Design the chin of a brick-built snail. It hides a cross beam, partly covers a second one 8 mm below it, and carries one hanging tooth.

The datum is a point on the toy's middle plane, 23 mm above the floor, halfway through the chin's layer. Both beams' faces are 4.1 mm behind it and the tooth's back 4.1 mm ahead. Two cross pegs come from the upper beam at 8 mm to each side, at datum height, and end 0.1 mm short of the datum plane. The tooth's cross axle runs fore and aft, 8 mm above the datum, and must be held here. Another axle's spacers lie 12.2 mm above. The pegs and the tooth's axle are 4.75 mm across, with arms 1.86 mm thick.

The tooth's tip, 20 mm below its axle, can meet an obstacle with 5 N. On ramps the chin must keep 7 mm above the floor level. 50,000 a year.

The tooth decides the strongest feature. 5 N at 20 mm is 100 N mm, which tries to tip the axle in its hole. I run that hole through the full 7.8 mm of the layer. Its draft makes it tightest in the middle, so it grips the axle's arms over only about 5.7 mm. If the pressure falls away evenly from both ends of that grip, its resultants are about 3.8 mm apart and carry 26 N each, which an ABS boss still takes easily.

The two pegs get blind cross sockets up to 6.3 mm deep, so the front stays closed. Round them the chin is a shield with a 1.5 mm wall, 23.8 mm wide, with its front edges rounded at 6 mm. Its top is 11.8 mm up, just under the spacers. Two rounded lobes at the bottom end about 11 mm above the floor. Two shallow grooves are styling.

Injection moulding suits it well: the sockets and the through hole all run fore and aft, along the pull. No slides are needed. A socket that ended just past its peg, 4.1 mm deep, would leave up to 3.7 mm of solid plastic behind the front, against 1.5 mm in the shield, and sink marks there. So I core each socket's floor up to 2.2 mm deeper, following the inside of the shield. That leaves 1.5 mm of front wall, or 1.15 mm under a groove. The arms narrow on from 1.8 mm with the same draft, so that the pegs keep their grip. Only the outer end of each cross, where the front curves back and leaves 0.8 mm, stops at 4.1 mm. Between the arms the boss is still about 2 mm thick, so a faint mark can remain there.

The part in FreeCAD (millimetres):

```python
"""Chin panel. The origin is the datum; x runs across, y up and z forward."""

import math
import FreeCAD as App
import Part
from FreeCAD import Vector

U = 8
THICK = 7.8
HALF = THICK / 2
THIN = 3.9
TUBE = 7.6
CROSS_D, CROSS_ARM = 4.82, 1.8
DRAFT = 0.6
SLOPE = math.tan(math.radians(DRAFT))
WALL = 1.5
CHIN_HALF, CHIN_R, CHIN_LOBE = 11.9, 6, (7.8, -14.6)
O, X, Z = Vector(0, 0, 0), Vector(1, 0, 0), Vector(0, 0, 1)


def outline(corners, inset=0):
    """A counterclockwise polygon, drawn in by inset; a third number rounds that corner."""
    points = [Vector(c[0], c[1], 0) for c in corners]
    bends = []
    for i, c in enumerate(corners):
        into = (points[i] - points[i - 1]).normalize()
        out = (points[(i + 1) % len(points)] - points[i]).normalize()
        turn = math.atan2(into.cross(out).z, into.dot(out))
        way = math.copysign(1, turn)
        side = (out - into).normalize()
        corner = points[i] + side * (way * inset / math.cos(turn / 2))
        if len(c) > 2:
            r = c[2] - way * inset
            t = r * math.tan(abs(turn) / 2)
            middle = corner + side * (r / math.cos(turn / 2) - r)
            bends.append((corner - into * t, middle, corner + out * t))
        else:
            bends.append((corner,))
    edges = []
    for i, bend in enumerate(bends):
        if len(bend) > 1:
            edges.append(Part.Arc(*bend).toShape())
        edges.append(Part.LineSegment(bend[-1], bends[(i + 1) % len(bends)][0]).toShape())
    return Part.Wire(edges)


def tapered(corners, height):
    """The outline raised from z = 0, with draft on all its walls."""
    top = outline(corners, SLOPE * height).translated(Vector(0, 0, height))
    return Part.makeLoft([outline(corners), top], True, True)


def oblong(a, b, width=THICK):
    """A slot's face, from centre a to centre b."""
    along = (b - a).normalize()
    r = width / 2
    side = Vector(-along.y, along.x, 0) * r
    return Part.Face(Part.Wire([
        Part.LineSegment(a - side, b - side).toShape(),
        Part.Arc(b - side, b + along * r, b + side).toShape(),
        Part.LineSegment(b + side, a + side).toShape(),
        Part.Arc(a + side, a - along * r, a - side).toShape(),
    ]))


def cross_core(reach=U / 2, arm=CROSS_ARM):
    """A cross hole, tightest at z = 0 and opening upward."""
    foot, mouth = arm / 2, arm / 2 + SLOPE * reach
    y = -CROSS_D
    profile = Part.makePolygon([
        Vector(-foot, y, 0), Vector(foot, y, 0), Vector(mouth, y, reach), Vector(-mouth, y, reach), Vector(-foot, y, 0),
    ])
    bar = Part.Face(profile).extrude(Vector(0, 2 * CROSS_D, 0))
    cross = bar.fuse(bar.rotated(O, Z, 90))
    return cross.common(Part.makeCone(CROSS_D / 2, CROSS_D / 2 + SLOPE * reach, reach)).removeSplitter()


def cross_hole(reach=U / 2):
    core = cross_core(reach)
    return core.fuse(core.mirror(O, Z)).removeSplitter()


def chin_shield(inset=0):
    """All that lies behind the chin's rounded front."""
    half, front = CHIN_HALF - inset, HALF - inset
    flank = [(half, -HALF), (half - 0.5, front, CHIN_R - inset)]
    face = Part.Face(outline(flank + [(-c[0], *c[1:]) for c in flank[::-1]]))
    prism = face.extrude(Vector(0, 0, 12 * U)).translated(Vector(0, 0, -6 * U))
    return prism.rotated(O, X, 90)


half = [(CHIN_HALF + 1, 11.8), (CHIN_HALF + 1, -5), (*CHIN_LOBE, 2.4), (2.5, -3, 2)]
p = tapered([(-c[0], *c[1:]) for c in half] + half[::-1], U).translated(Vector(0, 0, -HALF))
p = p.common(chin_shield())
p = p.cut(chin_shield(WALL))

root = (TUBE - 0.2) / 2
pegs = [
    Part.makeCone(root - SLOPE * THICK, root, THICK, Vector(x, y, -HALF)).common(chin_shield(WALL / 2))
    for x, y in ((-U, 0), (U, 0), (0, U))
]
p = p.multiFuse(pegs).removeSplitter()
p = p.cut(cross_hole().translated(Vector(0, U, 0)))

# the pegs' sockets; their arms narrow on past the pegs, to the inside of the shield
seat, end = THIN - HALF + 0.2, HALF - WALL + 0.3
socket = cross_core(U, CROSS_ARM - 2 * SLOPE * (end - seat)).mirror(O, Z)
# the outer ends stop just past the pegs
room = chin_shield(WALL).fuse(Part.makeBox(4 * U, 12 * U, U + seat, Vector(-2 * U, -6 * U, -U)))
for x in (-U, U):
    p = p.cut(socket.translated(Vector(x, 0, end)).common(room))

# two styling grooves
for s in (-1, 1):
    x = s * CHIN_LOBE[0]
    groove = oblong(Vector(x, 5, 0), Vector(x, -5, 0), 1).extrude(Vector(0, 0, U))
    p = p.cut(groove.cut(chin_shield(0.35)))

result = p.removeSplitter()
Part.show(result)
```
